Behind a robot's elbow a belt drive and four 5 mm cables need to be shut in against coolant mist and swarf, to IP54. The aluminium housing has a flat face round an opening of 148 x 136 mm, with at least 11 mm of rim and M5 threads, 10 deep, at (±79, 0) and (0, ±73) from the opening's centre; a 1 mm rubber gasket goes between, and the cables bend out to 25 mm behind the face. Technicians remove this part to reach the belt, it may be knocked by workpieces, and at 300 a year no die can be paid for.

A deep, rounded shell that takes knocks suits a sand casting in A356, which needs only a pattern.

It is 170 x 158 mm, to cover the rim, and 32 deep. With a 5 mm back that leaves 27 mm inside, 2 mm more than the cables need. The sides are about 7 mm thick at the joint, with 2° of draft outside and 3° inside so that pattern and core come free, and the rear edges are rounded by 12 mm.

Screws through the full depth would be long, so each sits in a notch open to the side, with its head 8 mm above the joint. An M5 x 16 then reaches about 7 mm into the housing. Inside, a boss of 11 mm radius follows each notch and keeps 4.5 mm of wall round it. Only the joint face, the notches and the holes are machined.

CAD program (build123d, mm):

```python
"""Rear cover."""

import math
from dataclasses import dataclass
from functools import cache
from types import SimpleNamespace as Sizes
from build123d import *

STOCK = 3
CLEARANCE = {3: 3.4, 4: 4.5, 5: 5.5, 6: 6.6, 8: 9, 10: 11, 14: 15.5, 16: 18}
REAR = Sizes(w=170, h=158, r=22, depth=32, edge=12, wall=5, up=167, seat=8, rim=11)  # rear cover
REAR_SCREWS = [(REAR.w / 2 - 6, 0), (0, REAR.h / 2 - 6), (6 - REAR.w / 2, 0), (0, 6 - REAR.h / 2)]


def rounded(w, h, r, at=(0, 0)):
    """A rectangle with round corners; at the largest radius, a slot or a circle."""
    with BuildSketch() as outline:
        with Locations(at):
            if w == h == 2 * r:
                Circle(r)
            elif h == 2 * r:
                SlotOverall(w, h)
            elif w == 2 * r:
                SlotOverall(h, w, rotation=90)
            elif r:
                RectangleRounded(w, h, r)
            else:
                Rectangle(w, h)
    return outline.sketch


def disc(d, at=(0, 0)):
    return rounded(d, d, d / 2, at)


def outline(points, radius=0):
    with BuildSketch() as shape:
        Polygon(*points, align=None)
        if radius:
            fillet(shape.vertices(), radius)
    return shape.sketch


def slab(sketch, start, end, plane=Plane.XY, draft=0, mode=Mode.ADD):
    """Extrudes a sketch between two levels of a plane; with draft it narrows toward the second."""
    way = plane.z_dir * (1 if end > start else -1)
    face = (plane.offset(start) * sketch).face()
    if face.normal_at().dot(way) < 0:
        face = -face
    return extrude(face, amount=abs(end - start), dir=way, taper=draft, mode=mode)


def spin(profile, plane=Plane.XY, radius=0, mode=Mode.ADD):
    """Revolves a profile of (radius, height) about the plane's z."""
    return revolve(plane * Plane.XZ * outline(profile, radius), Axis(plane.origin, plane.z_dir), mode=mode)


def edges_within(part, axis, low, high):
    return part.edges().filter_by(lambda e: all(low < Vector(p).dot(axis.direction) < high for p in (e @ 0, e @ 0.5, e @ 1)))


def edges_at(part, axis, level):
    return edges_within(part, axis, level - 1e-3, level + 1e-3)


@dataclass(frozen=True)
class Facing:
    """A flat face at a level; stock is what stands above it."""
    level: float
    size: tuple
    at: tuple = (0, 0)
    stock: float = STOCK

    def cutters(self):
        return [Solid.make_box(*self.size, self.stock + 5, Plane((self.at[0] - self.size[0] / 2, self.at[1] - self.size[1] / 2, self.level)))]


@dataclass(frozen=True)
class Pocket:
    """A recess with round corners. cored: the width that is cast open, less its stock; fit: its wall locates a part."""
    size: tuple
    r: float
    top: float
    floor: float
    at: tuple = ((0, 0),)
    fit: bool = False
    cored: float = 0
    lead: float = 0

    def cutters(self):
        with BuildPart() as room:
            slab(rounded(*self.size, self.r), self.floor, self.top + 1)
            if self.lead:
                spin([(0, self.top - self.lead), (self.r, self.top - self.lead), (self.r + self.lead + 1, self.top + 1), (0, self.top + 1)])
        return [Pos(*p) * room.part for p in self.at]


@dataclass(frozen=True)
class Holes:
    """Drilled holes. A thread is plain at its major diameter, down to the level thread_end."""
    at: list
    d: float
    top: float
    floor: float
    through: bool = False
    thread: int = 0
    thread_end: float = 0
    reamed: bool = False
    past: float = 0  # how far the drill goes beyond the reamer
    pointed: bool = False  # the drill's point is drawn
    fine: float = 0  # the pitch, if it isn't the coarse one
    sink: float = 0  # the diameter of a countersink

    @property
    def pilot(self):
        return self.d - 0.2 * self.reamed

    def cutters(self):
        r, bottom = self.d / 2, self.floor - (1 if self.through else self.past)
        if self.thread and not self.through:
            wall = [(r, bottom), (r, self.thread_end), (self.thread / 2, self.thread_end), (self.thread / 2, self.top + 1)]
        elif self.past and not self.through:
            wall = [(self.pilot / 2, bottom), (self.pilot / 2, self.floor), (r, self.floor), (r, self.top + 1)]
        elif self.sink:
            wall = [(r, bottom), (r, self.top + r - self.sink / 2), (self.sink / 2 + 1, self.top + 1)]
        else:
            wall = [((self.thread or self.d) / 2, z) for z in (bottom, self.top + 1)]
        point = 0.3 * self.pilot if self.pointed or self.reamed and not (self.past or self.through) else 0
        with BuildPart() as hole:
            spin([(0, bottom - point), *wall, (0, self.top + 1)])
        return [Pos(*p) * hole.part for p in self.at]


def clear(at, size, top, floor):
    return Holes(at, CLEARANCE[size], top, floor, True)


@dataclass(frozen=True)
class Side:
    """All that is cut from one side of a piece; the plane's z points out of that side."""
    plane: Plane
    features: dict


def machine(*sides):
    for side in sides:
        for feature in side.features.values():
            add([side.plane * cutter for cutter in feature.cutters()], mode=Mode.SUBTRACT)


def facing(way, origin=(0, 0, 0), x=(1, 0, 0)):
    return Plane(origin, x, way)


def cover_room(plan, depth, draft):
    with BuildPart() as room:
        slab(plan, -STOCK, depth, draft=draft)
        fillet(edges_at(room, Axis.Z, depth), 3)
    return room.part


@cache
def rear_cover_skin():
    with BuildPart() as cover:
        slab(rounded(REAR.w, REAR.h, REAR.r), -STOCK, REAR.depth, draft=2)
        fillet(edges_at(cover, Axis.Z, REAR.depth), REAR.edge)
    return cover.part


@cache
def rear_cover_room():
    """It leaves a boss round each screw's notch."""
    boss = 11
    with BuildSketch() as plan:
        add(rounded(REAR.w - 14, REAR.h - 14, REAR.r - 6))
        for at in REAR_SCREWS:
            add(disc(2 * boss, at), mode=Mode.SUBTRACT)
        fillet(plan.vertices().filter_by(lambda v: any(abs(math.dist((v.X, v.Y), at) - boss) < 0.01 for at in REAR_SCREWS)), 12)
    return cover_room(plan.sketch, REAR.depth - REAR.wall, 3)


UP, DOWN = Plane.XY, facing((0, 0, -1))
NOTCH = 13
REAR_UNDER = Side(DOWN, {"joint face": Facing(0, (REAR.w + 8, REAR.h + 8)), "screw holes": clear(REAR_SCREWS, 5, 0, -REAR.seat)})
REAR_OVER = Side(UP, {
    "side notches": Pocket((2 * NOTCH, NOTCH), NOTCH / 2, REAR.depth, REAR.seat, [(x + math.copysign(NOTCH / 2, x), y) for x, y in REAR_SCREWS[::2]]),
    "top and bottom notches": Pocket((NOTCH, 2 * NOTCH), NOTCH / 2, REAR.depth, REAR.seat,
                                     [(x, y + math.copysign(NOTCH / 2, y)) for x, y in REAR_SCREWS[1::2]]),
})

with BuildPart() as cover:
    add(rear_cover_skin())
    add(rear_cover_room(), mode=Mode.SUBTRACT)
    machine(REAR_UNDER, REAR_OVER)

result = cover.part
```
